At the back of a servo motor, a tachogenerator 64 mm across and a sensor board 66 mm across need an enclosure that also carries the encoder and the signal box. Count in mm backward from the rear bracket's face and upward from the shaft.

- Bracket: 67.9 register, 7 long, with O-ring; three M4 threads on a 79 circle, one straight down.
- Encoder adapter: seat at 55; 67.9 spigot, 13 long, with O-ring; four M4 on 79, on the diagonals; a 3 mm clocking pin on 79, 13° left of the top from behind.
- Signal box: foot 41 × 91 on a gasket at height 66, centred at 26.5; four M4 bolts, 29 × 77.5 apart.
- Thermostat leads: from an 8 mm hole in the bracket at height 56, with an O-ring round its mouth, up into the box.

Fitters must reach the sensors' sockets, near the top of the bore, with the box off. The encoder must line up with the shaft. IP44; 400 a year.

Alignment comes first. A single 68 mm bore runs through, cut in one chucking, and both the bracket's register and the adapter's spigot sit in it. The encoder then follows the shaft's axis, and the board clears the bore by 1 mm all round.

I sand cast the drum and the box's deck as one piece of A356. The drum is 108 mm across in front and steps to about 97 mm behind. Its thick wall takes both sets of screws on the 79 mm circle. The three long ones sink 6.5 mm into the rear face, so the adapter covers their heads.

The deck is about 6 mm thick, tapped for the box's bolts, and stands on a 44 mm neck. A 23 × 32 mm window goes down through the neck into the bore, large enough for a finger at the sockets. A straight 8 mm duct brings the thermostat's leads from the front face into that window.

CAD program (CadQuery, mm):

```python
"""Sensor housing.

X runs backward along the shaft's axis, and the rear bracket's face lies at X = 150. Z counts upward from the axis.
"""

import math
import cadquery as cq

PITCH = {2.5: 0.45, 3: 0.5, 4: 0.7, 5: 0.8, 6: 1, 8: 1.25}
TAP_DRILL = {2.5: 2.05, 3: 2.5, 4: 3.3, 5: 4.2, 6: 5, 8: 6.8}
CLEARANCE = {2.5: 2.9, 3: 3.4, 4: 4.5, 5: 5.5, 6: 6.6, 8: 9}
DRILL_POINT = 140
DRAFT = 1
STOCK = 2.5  # on the machined faces of sand castings
CAST_FILLET = 4
BRACKET_END = 150
SENSOR_BORE = 68
WIRE_HOLE_D, WIRE_HOLE_R, WIRE_BOSS_D = 8, 56, 17  # a straight duct that passes the thermostat's plug
DRUM_D, DRUM_STEP_X, DRUM_TAIL_D, DRUM_END = 108, 177, 97, 205
DECK_X, DECK_END, DECK_W, DECK_H, DECK_T, DECK_NECK_W, DECK_NECK_END = 156, 197, 92, 66, 6, 44, 189.5
DECK_MID = (DECK_X + DECK_END) / 2
DECK_WINDOW, DECK_WINDOW_X = (23, 32), 174  # a finger reaches the sensors' sockets through it
DRUM_CIRCLE = 79
DRUM_SCREW_ANGLE = 30
DRUM_SINK_D = 7.5
DRUM_SINK_H = 6.5
ADAPTER_THREAD = 10
CLOCK_SCREW_ANGLE = 103
CLOCK_HOLE_D, CLOCK_HOLE_H = 3.1, 7  # the screw stays in the adapter, and its tip enters this hole as a pin
SIGNAL_BOLTS = (29, 77.5)


def slope(length, angle=DRAFT):
    return length * math.tan(math.radians(angle))


def polar(r, angle):
    return r * math.cos(math.radians(angle)), r * math.sin(math.radians(angle))


def across(x):
    """The plane square to the shaft at x; it faces the encoder."""
    return cq.Workplane("YZ", origin=(x, 0, 0))


def level(x, y, z):
    return cq.Workplane("XY", origin=(x, y, z))


def half_section(*points, plane="XY"):
    """A section to revolve, from (x, diameter)."""
    return cq.Workplane(plane).polyline([(x, d / 2) for x, d in points]).close()


def upright_section(*points):
    """The same about Z, from (z, diameter)."""
    return half_section(*points, plane="ZX")


def drill_depth(size, thread, spare=3):
    return thread + spare * PITCH[size]


def drilled(d, depth):
    """A blind hole below the origin, with the drill's point."""
    section = upright_section((0, 0), (0, d), (-depth, d), (-depth - slope(d / 2, 90 - DRILL_POINT / 2), 0))
    return section.revolve(360, (0, 0, 0), (1, 0, 0))


def tapped(size, thread, spare=3):
    thread_hole = cq.Workplane("XY").circle(size / 2).extrude(-thread)
    return drilled(TAP_DRILL[size], drill_depth(size, thread, spare)).union(thread_hole)


def deck_section(x, with_neck=True):
    """The deck of the signal box on its neck, drafted both ways from the parting."""
    thin = slope(abs(x - DRUM_STEP_X))
    top, under = DECK_H + STOCK - thin, DECK_H - DECK_T + thin
    edge, neck = DECK_W / 2 + 0.5 - thin, DECK_NECK_W / 2 - thin
    if not with_neck:
        return across(x).polyline([(edge, under), (edge, top), (-edge, top), (-edge, under)]).close().val()
    return (
        across(x)
        .moveTo(neck, DRUM_CIRCLE / 2)
        .lineTo(neck, under - CAST_FILLET)
        .tangentArcPoint((neck + CAST_FILLET, under), relative=False)
        .lineTo(edge, under)
        .lineTo(edge, top)
        .lineTo(-edge, top)
        .lineTo(-edge, under)
        .lineTo(-neck - CAST_FILLET, under)
        .tangentArcPoint((-neck, under - CAST_FILLET), relative=False)
        .lineTo(-neck, DRUM_CIRCLE / 2)
        .close()
        .val()
    )


def drum_casting():
    front, back, bore = BRACKET_END - STOCK, DRUM_END + STOCK, SENSOR_BORE - 2 * STOCK
    step_d = DRUM_TAIL_D + 2 * slope(back - DRUM_STEP_X)
    body = (
        half_section((front, bore), (front, DRUM_D - 2 * slope(DRUM_STEP_X - front)), (DRUM_STEP_X, DRUM_D), (DRUM_STEP_X, step_d),
                     (back, DRUM_TAIL_D), (back, bore), (DRUM_STEP_X, bore - 2))
        .revolve(360, (0, 0, 0), (1, 0, 0))
        .edges("%CIRCLE")
        .filter(lambda e: abs(e.radius() - step_d / 2) < 0.01)
        .fillet(2.5)
    )
    deck = cq.Solid.makeLoft([deck_section(x) for x in (DECK_X, DRUM_STEP_X, DECK_NECK_END)], True)
    deck_tail = cq.Solid.makeLoft([deck_section(x, with_neck=False) for x in (DECK_NECK_END, DECK_END)], True)
    boss_h = DECK_X + 1 - front
    wire_boss = cq.Solid.makeCone(
        WIRE_BOSS_D / 2,
        WIRE_BOSS_D / 2 - slope(boss_h, 1.5 * DRAFT),
        boss_h,
        pnt=cq.Vector(DECK_X + 1, 0, WIRE_HOLE_R),
        dir=cq.Vector(-1, 0, 0),
    )
    return body.union(deck).union(deck_tail).union(wire_boss)


DRUM_SEAT = [(DRUM_END, SENSOR_BORE + 2), (DRUM_END - 1.5, SENSOR_BORE), (BRACKET_END + 1.5, SENSOR_BORE), (BRACKET_END, SENSOR_BORE + 2)]

machined = level(BRACKET_END, 0, DECK_H - 2 * DRUM_D).box(
    DRUM_END - BRACKET_END, 2 * DRUM_D, 2 * DRUM_D, centered=(False, True, False)
)
seat = half_section(*DRUM_SEAT, (BRACKET_END, 0), (DRUM_END, 0)).revolve(360, (0, 0, 0), (1, 0, 0))
adapter_hole = tapped(4, ADAPTER_THREAD).val()
clock_hole = drilled(CLOCK_HOLE_D, CLOCK_HOLE_H).val()

drum = (
    drum_casting()
    .intersect(machined)
    .cut(seat)
    .copyWorkplane(across(DRUM_END))
    .polarArray(DRUM_CIRCLE / 2, DRUM_SCREW_ANGLE, 360, 3)
    .cboreHole(CLEARANCE[4], DRUM_SINK_D, DRUM_SINK_H)
    .polarArray(DRUM_CIRCLE / 2, 45, 360, 4)
    .cutEach(lambda loc: adapter_hole.moved(loc), True)
    .pushPoints([polar(DRUM_CIRCLE / 2, CLOCK_SCREW_ANGLE)])
    .cutEach(lambda loc: clock_hole.moved(loc), True)
    .copyWorkplane(level(DECK_WINDOW_X, 0, DECK_H))
    .slot2D(DECK_WINDOW[1], DECK_WINDOW[0], 90)
    .cutBlind(-DECK_H)
    .copyWorkplane(level(DECK_MID, 0, DECK_H))
    .rarray(*SIGNAL_BOLTS, 2, 2)
    .hole(4, DECK_T + 1)
    .copyWorkplane(across(BRACKET_END))
    .pushPoints([(0, WIRE_HOLE_R)])
    .circle(WIRE_HOLE_D / 2)
    .cutBlind(DECK_WINDOW_X - BRACKET_END)
)

result = drum
```
